The print head hangs from the robot's flange by a bracket, and this is the bracket's upright part. Datum: the flange's axis on the side toward the robot; x across, y up.

- Adapter toward the robot: 99.95 spigot, 6 long. Six M10 screws on a 160 circle, the first at x 80, run through you and the adapter into the flange.
- Two side gussets, 200 apart inside, with 11 holes at y -60, 80 and 210, 12.5 ahead of the datum. They carry the rest of the head.
- Hose mast on your front: 6.6 holes at x ±25, y 170 and 230.

The head weighs 125 kg, its centre 180 ahead of the datum, and is swung about briskly. It is warm, not hot. 25 a year.

The gussets' screws enter this plate edgewise, and that sets its thickness. At 25 an M10 thread on the middle line has 7.5 of metal on each side. The threads are 23 deep.

The load is mild. The head's moment is 125 x 9.81 x 0.18 = 220 Nm. Over the 270 between the outer screws, and with two gussets, each takes about 0.4 kN at rest. Aluminium 6061 is enough, and saves weight at the arm's end.

The outline is 200 wide, to fit between the gussets, and runs from y -105 to 260 to take in all their screws and the mast's. It is cut from plate, its corners rounded to a radius of 14. The 100 bore is milled right through to centre the adapter. Six 11 holes pass the flange screws, and four M6 threads, 15 deep, hold the mast. The plate is painted.

The part in OpenSCAD (millimetres):

```openscad
// Back plate.

$fn = 192;

HEAD_UP = 10;
LEAD_IN = 0.6;
PITCH_6 = 1;
PITCH_10 = 1.5;
CLEAR_10 = 11;

TOOL_SCREWS = 160;
TOOL_PILOT = 100;
BACK_T = 25;
HEAD_W = 200;
GUSSET_BACK = [-70, 70, 200];
MAST_SCREWS = [for (x = [-25, 25], y = [170, 230]) [x, y]];
BACK_BOTTOM = -105;
BACK_TOP = 260;
CORNER_R = 14;

eps = 0.5;

module back_plate() {
    linear_extrude(BACK_T)
        offset(r = CORNER_R) offset(delta = -CORNER_R)
            translate([-HEAD_W / 2, BACK_BOTTOM])
                square([HEAD_W, BACK_TOP - BACK_BOTTOM]);
}

// A through bore with a lead-in chamfer at the top face.
module seat(d, t) {
    translate([0, 0, -1])
        cylinder(d = d, h = t + 1);
    translate([0, 0, t - LEAD_IN])
        cylinder(r1 = d / 2, r2 = d / 2 + 2 * LEAD_IN, h = 2 * LEAD_IN);
}

// A blind thread going down from z = 0, with its core drilled two pitches deeper.
module tap(d, pitch, depth) {
    translate([0, 0, -depth])
        cylinder(d = d, h = depth + eps);
    translate([0, 0, -depth - 2 * pitch])
        cylinder(d = d - pitch, h = depth + 2 * pitch);
}

difference() {
    back_plate();

    seat(TOOL_PILOT, BACK_T);

    for (k = [0:5])
        rotate([0, 0, 60 * k])
            translate([TOOL_SCREWS / 2, 0, -eps])
                cylinder(d = CLEAR_10, h = BACK_T + 2 * eps);

    for (p = MAST_SCREWS)
        translate([p[0], p[1], BACK_T])
            tap(6, PITCH_6, 15);

    for (side = [1, -1], z = GUSSET_BACK)
        translate([side * HEAD_W / 2, HEAD_UP + z, BACK_T / 2])
            rotate([0, side * 90, 0])
                tap(10, PITCH_10, 23);
}
```
